To measure a robot joint's true angle, its slow output must be brought back through the hollow motor shaft to a sensor behind. The datum is the shaft's rear end. The shaft is bored Ø10, with a bush 9 mm in bore over its last 6 mm, and turns at up to 3,000 rpm round this part. In front, the part is bonded into a steel ring bored 9.03 mm, lying 59 to 63 mm from the datum in large joints and 57 to 60.5 mm in small ones; in the small ones a clamped hub begins at 63 mm and must not press on it. Behind the datum, a code wheel with a set screw needs a seat from 0.8 to 6.5 mm. Wires in a Ø6.94 liner run through. One part should serve both joint sizes; 600 a year.

The part carries next to no load, but it must be hollow, straight and slim. Drawn stainless tube 304, 9 x 7 mm, is already all that. It only needs facing and chamfering to 69 mm and grinding at one end, which keeps 600 a year cheap.

The length comes from both joints at once. The front end lies 62.5 mm before the datum: 0.5 mm clear of the small joint's hub, so its screws can't push on the bond, and 0.5 mm inside the large joint's ring. Either way 3.5 mm of tube is bonded. A depth gauge sets it.

The rear 14.5 mm is ground to Ø8.92. In the 9 mm bush this leaves 0.08 mm of play, enough to turn freely and still centre the code wheel, which sits on the same ground surface. Further forward the tube stays Ø9 and has 0.5 mm of air all round in the shaft.

The part in CadQuery (millimetres):

```python
"""Output tube. The datum, the shaft's rear end, lies at z = 85; +Z points to the rear."""

import cadquery as cq

OUTPUT_TUBE_D, OUTPUT_TUBE_BORE, OUTPUT_TUBE_Z, OUTPUT_TUBE_TOP = 9, 7, 22.5, 91.5  # bonded in the nut ring to a depth gauge, clear of the hub
JOURNAL_D, JOURNAL_Z = 8.92, 77  # the tube's ground end runs in the bush, which is sized to 9 H7 after pressing
CHAMFER = 0.3

bore, outside, journal = OUTPUT_TUBE_BORE / 2, OUTPUT_TUBE_D / 2, JOURNAL_D / 2

# Half the section, to be revolved about Z.
tube = (
    cq.Workplane("XZ")
    .polyline([
        (bore, OUTPUT_TUBE_Z + CHAMFER),
        (bore + CHAMFER, OUTPUT_TUBE_Z),
        (outside - CHAMFER, OUTPUT_TUBE_Z),
        (outside, OUTPUT_TUBE_Z + CHAMFER),
        (outside, JOURNAL_Z),
        (journal, JOURNAL_Z),
        (journal, OUTPUT_TUBE_TOP - CHAMFER),
        (journal - CHAMFER, OUTPUT_TUBE_TOP),
        (bore + CHAMFER, OUTPUT_TUBE_TOP),
        (bore, OUTPUT_TUBE_TOP - CHAMFER),
    ])
    .close()
    .revolve(360, (0, 0, 0), (0, 1, 0))
)

result = tube
```
